Quarter-inch face seals join two metal ends by crushing a gasket between raised beads. This end is welded to the purge tube of a vacuum trap and carries a valve.

Lengths run from the bead's tip:
- Bead: 7.85 mm mean diameter, 0.4 mm high. Gasket 11.9 × 5.6 × 0.7 mm; port bore 4.6 mm at the face.
- Nut: slides on from behind before welding. It is bored 12.9 mm, then 9.1 mm, and its shoulder pushes at 4.8 mm. When tight its back end is at 7.9 mm.
- Tube: 6.35 × 1.65 mm, butt welded with an orbital head, which needs plain tube behind the nut.
- The valve's knob bends the joint with up to 3 N·m.
- High vacuum, ammonia, hydrogen chloride, 150 °C.

Make 200 a year.

Bending sets the bore. The weak section is the 6.35 mm weld end. With a 3 mm bore it sees 3000 × 3.175 / 76 = 125 MPa, against a yield for 316L of about 170 MPa cold and 130 MPa at 150 °C. Hot, that leaves only 4% in hand, so the knob should be turned once the trap has cooled. Carrying the port's 4.6 mm right through would leave a wall of under 0.9 mm, so the wide bore stops 4.8 mm in.

The nut shapes the outside. A 12.65 mm collar takes its shoulder, and an 8.9 mm neck guides its 9.1 mm hole as far back as 8.5 mm. Behind that, 7.5 mm of plain 6.35 mm diameter gives the orbital head a tube to grip, and the weld, at 16 mm, stays 8 mm clear of the nut.

316L is used for the weld and the chlorides. The gland is turned from bar, weld end first, then the bead, which is the face that must come out unmarked.

The part in CadQuery (millimetres):

```python
"""Gland."""

from math import radians, tan
import cadquery as cq

TUBE_D = 6.35
FS_BORE = 4.6
BEAD_D, BEAD_H, BEAD_W = 7.85, 0.4, 2
FS_HEAD_D, FS_HEAD, FS_COLLAR_D, FS_COLLAR, FS_NECK_D, FS_NECK = 11.4, 3, 12.65, 4.8, 8.9, 8.5
GLAND_L = 16
GLAND_BORE = 3


def beaded_nose(diameter, length):
    """The end of a face seal, the tip of its bead at z = 0."""
    bead = (
        cq.Workplane("XZ")
        .moveTo((BEAD_D - BEAD_W) / 2, -BEAD_H)
        .threePointArc((BEAD_D / 2, 0), ((BEAD_D + BEAD_W) / 2, -BEAD_H))
        .close()
        .revolve(360, (0, 0, 0), (0, 1, 0))
    )
    return (
        cq.Workplane("XY", origin=(0, 0, -BEAD_H))
        .circle(diameter / 2)
        .extrude(-(length - BEAD_H))
        .union(bead)
    )


def drilling(diameter, depth, point=140):
    """What a drill takes, down from z = 0."""
    return (
        cq.Workplane("XZ")
        .polyline([
            (0, 0),
            (0, -depth - diameter / 2 / tan(radians(point / 2))),
            (diameter / 2, -depth),
            (diameter / 2, 0),
        ])
        .close()
        .revolve(360, (0, 0, 0), (0, 1, 0))
    )


result = (
    beaded_nose(FS_HEAD_D, FS_HEAD)
    .faces("<Z").workplane().circle(FS_COLLAR_D / 2).extrude(FS_COLLAR - FS_HEAD)
    .faces("<Z").workplane().circle(FS_NECK_D / 2).extrude(FS_NECK - FS_COLLAR)
    .faces("<Z").workplane().circle(TUBE_D / 2).extrude(GLAND_L - FS_NECK)
    .faces("<Z").workplane().hole(GLAND_BORE)
    .cut(drilling(FS_BORE, FS_COLLAR))
)
```
